Last wheel of an actuator's gearbox. It turns the screw through a ball clutch that must let go when the arm jams. Datum: rear face of the clutch hub's flange, z backward.

1. Runs on the hub's 19.96 mm stem, which ends at z 10.3.
2. Meshes with a 14-tooth pinion, module 1.25, 20°, shift +0.3, at 35 mm centre distance, z −0.2 to 11.8.
3. Ten 6 mm steel balls on radius 17 stand 1 mm out of the flange and are pressed toward the gear with 490 N in all. The gear drives the hub through them, and they must be able to climb out.
4. A 20 × 28 × 1 washer, with its front face at z 6.6, and a circlip behind it, 27 mm across its lugs, hold the gear against the balls.
5. Release torque 8.5 N m, set by the spring load; 150 rpm; greased.
6. Another wheel passes at z 11.8.
7. Yearly need: 4,000.

The pinion and centre distance give 2 × 35 / 1.25 − 14 = 42 teeth, shifted −0.3 to match. A width of 10 mm stays inside the pinion's 12 mm, and the front face runs 0.3 mm clear of the flange.

The ball seats are plain drill points, 4 mm wide at the face, with flanks at 31°. The ball touches 1.55 mm from the seat's axis, inside its rim. The flanks alone give 490 × tan 31° × 17 = 5.0 N m, and friction and the spring setting make up the rest. A ball has to rise only 0.7 mm to ride out.

A 29.5 mm recess, 3.7 mm deep, takes washer and circlip within the gear's width, so nothing stands out toward the next wheel.

Balls ratcheting over the face would dent soft steel, so the gear is 16MnCr5, turned, drilled, hobbed, case-hardened to 60 HRC and ground in the bore.

The part in CadQuery (millimetres):

```python
"""Output gear.

Here z runs forward from the gear's rear face, where the recess opens; the brief's z is 10.3 less this one.
"""

from math import acos, cos, pi, radians, sin, tan
import cadquery as cq

THIRD = (1.25, 14, 42)
SHIFT, BACKLASH = 0.3, 0.06
ROOT_R = 0.5
GEAR_W = 10
RECESS_D = 29.5
HUB_D = 20
HUB_CLIP = 1.5
BALLS = 10
BALL_R = 17
DETENT_D = 4
POINT = tan(radians(31))  # a drill's point, over its radius
SHIM_T = 1
CLIPS = {6: (0.7, 5.7, 0.8, 1.3, 2.7), 12: (1, 11.5, 1.1, 1.8, 3.3), 20: (1.2, 19, 1.3, 2.6, 4), 25: (1.2, 23.9, 1.3, 3, 4.4), 32: (1.5, 30.3, 1.6, 3.6, 5.2)}
RECESS = HUB_CLIP + CLIPS[HUB_D][0] + SHIM_T  # in the output gear, for the circlip and washer that hold it against the balls


def teeth(module, count, shift):
    """Involute teeth of 20 degrees, the first one on +x."""
    pitch = module * count / 2
    base, tip, root = pitch * cos(radians(20)), pitch + module * (1 + shift), pitch - module * (1.25 - shift)
    involute = lambda r: tan(acos(base / r)) - acos(base / r)
    half = lambda r: (module * (pi / 2 + 2 * shift * tan(radians(20))) - BACKLASH) / 2 / pitch + involute(pitch) - involute(r)
    polar = lambda r, a: (r * cos(a), r * sin(a))
    foot = max(base, root + 0.45 * module)
    flank = [(r, half(r)) for r in (foot + (tip - foot) * (k / 5) ** 1.5 for k in range(6))]
    outline = cq.Workplane("XY").moveTo(*polar(foot, -half(foot)))
    for k in range(count):
        a = 2 * pi * k / count
        outline = (
            outline
            .spline([polar(r, a - h) for r, h in flank[1:]], includeCurrent=True)
            .threePointArc(polar(tip, a), polar(tip, a + half(tip)))
            .spline([polar(r, a + h) for r, h in flank[-2::-1]], includeCurrent=True)
            .threePointArc(polar(root, a + pi / count), polar(foot, a + 2 * pi / count - half(foot)))
        )
    return outline.close()


recess = (
    cq.Workplane("XY")
    .circle(RECESS_D / 2)
    .extrude(RECESS)
    .faces(">Z")
    .edges()
    .fillet(ROOT_R)
)

hub = cq.Workplane("XY").circle(HUB_D / 2).extrude(GEAR_W)

depth = POINT * DETENT_D / 2
detent = cq.Solid.makeCone(0, DETENT_D / 2, depth)
detents = (
    cq.Workplane("XY", origin=(0, 0, GEAR_W - depth))
    .polarArray(BALL_R, 0, 360, BALLS)
    .eachpoint(lambda place: detent.moved(place))
)

result = (
    teeth(THIRD[0], THIRD[2], -SHIFT)
    .extrude(GEAR_W)
    .cut(hub)
    .cut(recess)
    .cut(detents)
)
```
